A blow-moulded granule hopper has a soft mouth, which its lid and hinges would pull out of shape. Stiffen it from inside.

Datum: the middle of the mouth's front face, at the lip; x across, y aft. The outside has corners at (±56, 0), (±162, 97), (±142, 327) and (±112, 351), rounded to 16 mm. The wall is 3 mm, but blowing lets its inside vary by about a millimetre.

2.9 x 9.5 mm self-tapping screws come through the wall 11 mm below the lip, at (0, 0), (±109, 48) and (±152, 212). Four more, 2.9 x 13 mm, hold the hinges, which are 3 mm thick there, at (±53, 351) and (±87, 351). No sharp point may be left where hands and sacks pass. A 10 x 3 mm magnet at (0, 12) holds the lid shut; its top face lies 2 mm below the lip. Fertiliser and sun. 20,000 a year.

The mouth's inside can't be trusted, so a ring that fits it all round would jam or rattle. I leave 1.7 mm between ring and wall, and bridge it only at the nine screws, with pads that are ramped so that the ring slides in from above.

The ring is 16 mm high and 2.9 mm thick, in moulded PA6-GF30, with 0.6 degrees of draft on both sides. Its top lies 2 mm below the lip. Standing on edge like this, it leaves a mouth about 307 mm wide, or 279 mm between the screw bosses. That costs stiffness: the wall bends in and out, and that way the ring is only 2.9 mm deep. It is still about four times as stiff as the same height of HDPE wall, since its material has some 5.5 times the modulus. Laid flat, the same section would be about thirty times stiffer again, but would take another 13 mm of the mouth on every side.

Behind each pad a boss buries the screw's point. The pilot holes, 2.4 mm, are drilled in a jig afterwards, which saves slides in six directions.

At the front a round boss of 14 mm holds the magnet in a pocket open to the top, where it is glued.

The model, in CadQuery:

```python
"""Hopper rim. Stiffens the mouth from inside. It touches the blown wall only with a ramped pad at each screw.

The brief's datum, the middle of the mouth's front face at the lip, is at (0, -283, 783) here.
"""

import math
import cadquery as cq


def tan(angle):
    return math.tan(math.radians(angle))


SIDES = (1, -1)  # left, right
HOPPER_WALL = 3
NECK = ((56, -283), (162, -186), (142, 44), (112, 68))
NECK_R = 16
LID_HINGE_X = 70
LID_SCREW = 17
RIM_Z, RIM_T, RIM_PLAY, RIM_SCREW_Z = (765, 781), 2.9, 1.7, 772
MAGNET_AT = (0, -271)
MAGNET_D = 10
MAGNET_T = 3
UP = (0, 0, 1)


def mirrored(half):
    """A whole outline from its left half."""
    return [*half, *((-x, y) for x, y in reversed(half) if x)]


def neck(inset, z):
    """The neck's rounded outline at height z, so far inside its outer face."""
    wire = cq.Wire.makePolygon([cq.Vector(x, y, 0) for x, y in mirrored(NECK)], close=True)
    sketch = cq.Sketch().face(wire.offset2D(-inset, "intersection")[0]).vertices().fillet(NECK_R - inset)
    return sketch.moved(cq.Location((0, 0, z)))


def oblong(x0, x1, half, z, r=0):
    sketch = cq.Sketch().rect(x1 - x0, 2 * half)
    if r:
        sketch = sketch.vertices().fillet(r)
    return sketch.moved(cq.Location(((x0 + x1) / 2, 0, z)))


def post(at, d, z0, z1, draft=0):
    """A round boss or hole of diameter d at z0, which narrows toward z1 by its draft."""
    r1 = d / 2 - abs(z1 - z0) * tan(draft)
    return (
        cq.Workplane("XZ", origin=(*at, 0))
        .polyline([(0, z0), (d / 2, z0), (r1, z1), (0, z1)])
        .close()
        .revolve(360, (0, 0, 0), (0, 1, 0))
    )


def drill(wall, d, depth):
    """The hole for a screw, from the inside of the hopper's wall inward."""
    r, start = d / 2, -HOPPER_WALL
    return (
        cq.Workplane(wall)
        .workplane(offset=RIM_SCREW_Z)
        .polyline([(start, 0), (start, r), (start - depth, r), (start - depth - r / tan(59), 0)])
        .close()
        .revolve(360, (0, 0, 0), (1, 0, 0))
    )


def facing(at, outward):
    """A level plane at that place on the neck, with x pointing outward."""
    return cq.Plane(origin=at, xDir=outward, normal=UP)


def on_neck(a, b, share):
    """A place on the outside of the hopper's neck, between two of its corners."""
    a, b = cq.Vector(*a, 0), cq.Vector(*b, 0)
    return facing(a + (b - a) * share, (b - a).cross(cq.Vector(*UP)))


HINGE_SCREWS = [facing((side * LID_HINGE_X + s * LID_SCREW, NECK[-1][1], 0), (1e-16 * 0, 1, 0)) for side in SIDES for s in SIDES]
RIM_SCREWS = [on_neck(mirrored(NECK)[k - 1], mirrored(NECK)[k], 0.5) for k in (0, 1, 2, 6, 7)]

outside = HOPPER_WALL + RIM_PLAY
inside = outside + RIM_T
slope = (RIM_Z[1] - RIM_Z[0]) * tan(0.6)

piece = cq.Workplane("XY").placeSketch(neck(outside, RIM_Z[1]), neck(outside + slope, RIM_Z[0])).loft(ruled=True)
piece = piece.cut(
    cq.Workplane("XY").placeSketch(neck(inside, RIM_Z[1]), neck(inside - slope, RIM_Z[0])).loft(ruled=True)
)

# bosses bury the screws' points
boss_z = RIM_SCREW_Z - 3.5
draw = (RIM_Z[1] - boss_z) * tan(0.6)
for wall in (*RIM_SCREWS, *HINGE_SCREWS):
    boss = (
        cq.Workplane(wall)
        .placeSketch(
            oblong(-12.5, -5.5, 2.9, RIM_Z[1], 1.5),
            oblong(-12.5 + draw, -5.5 - draw, 2.9 - draw, boss_z, 1.5 - draw),
        )
        .loft(ruled=True)
    )
    ramp = (
        cq.Workplane(wall)
        .placeSketch(
            oblong(-6, -HOPPER_WALL - 0.1, 2.1, RIM_Z[1]),
            oblong(-6, -HOPPER_WALL - 0.22, 1.95, RIM_SCREW_Z - 2.5),
            oblong(-6, -HOPPER_WALL - RIM_PLAY - 0.4, 1.85, RIM_Z[0] + 0.5),
        )
        .loft(ruled=True)
    )
    piece = piece.union(boss).union(ramp)

piece = piece.union(post(MAGNET_AT, MAGNET_D + 4, RIM_Z[1], RIM_Z[1] - MAGNET_T - 2, 1))
piece = piece.cut(post(MAGNET_AT, MAGNET_D + 0.1, RIM_Z[1] - MAGNET_T, RIM_Z[1], -0.5))

for wall in RIM_SCREWS:
    piece = piece.cut(drill(wall, 2.4, 7))
for wall in HINGE_SCREWS:
    piece = piece.cut(drill(wall, 2.4, 7.5))

result = piece
```
